- One of a pair of upright rods on a spray arm; two nozzle heads slide on each pair and are clamped by hand.
- Datum: underside of the arm's cross tube, upward positive.
- Cross tube: 25 mm square stainless, from 0 to 25, with 12.1 mm through holes, 66 mm apart, for the pair.
- Head blocks: 16 mm thick, bored 12.3, held to each rod by an M6 set screw.
- The lower head's top face must travel from 0 down to -85; the upper head's bottom face from 25 up to 395.
- A head whose screws work loose must not fall off.
- Knocks of 51 N at the upper nozzle, 84 mm above its block's bottom face.
- Spray chemicals and wash water; set screws bite the surface.
- 120 a year.

With both heads at their limits, the blocks reach from -101 to 411. Adding room for a stop at each end gives 520 mm, from -105 to 415.

I use bright 12 mm bar in 304. It needs no turning along its length, the blocks slide on it as drawn, and a bite from a set screw doesn't open a coating. The worst knock acts 454 mm above the cross tube: 23 N m, shared by two rods of 170 mm³ each, or about 68 MPa.

The lathe only faces the ends, breaks their edges by 0.5 mm, and cuts a groove 3 mm from each end. The grooves are 8 mm across at the floor and take standard retaining clips, which stop a loose head exactly at the end of its travel. A solid shoulder would keep the heads from being slid on. Both ends are alike, so a rod can't go in upside down before it is welded.

CAD program (CadQuery, mm):

```python
"""Head rod. Its lower end is at z = 0, which lies 105 mm below the underside of the cross tube."""

import cadquery as cq

E_CLIP, E_CLIP_PLAY = {8: (16, 1), 10: (20, 1.2)}, 0.1  # DIN 6799 by its groove: outside, thickness
STAFF_D = 12
STAFF_L = 520
STAFF_END, STAFF_GROOVE = 3, 8  # a stop clip near each end


def clip_groove(d, z):
    """The section of a DIN 6799 groove, from z upward."""
    top = z + E_CLIP[d][1] + E_CLIP_PLAY
    return cq.Workplane("XZ").polyline([(d / 2, z), (d, z), (d, top), (d / 2, top)]).close()


STAFF_CLIP_T = E_CLIP[STAFF_GROOVE][1]
STAFF_GROOVES = (STAFF_END, STAFF_L - STAFF_END - STAFF_CLIP_T - E_CLIP_PLAY)

rod = cq.Workplane("XY").circle(STAFF_D / 2).extrude(STAFF_L).faces("<Z or >Z").edges().chamfer(0.5)
for z in STAFF_GROOVES:
    rod = rod.cut(clip_groove(STAFF_GROOVE, z).revolve(360, (0, 0, 0), (0, 1, 0)))

result = rod
```
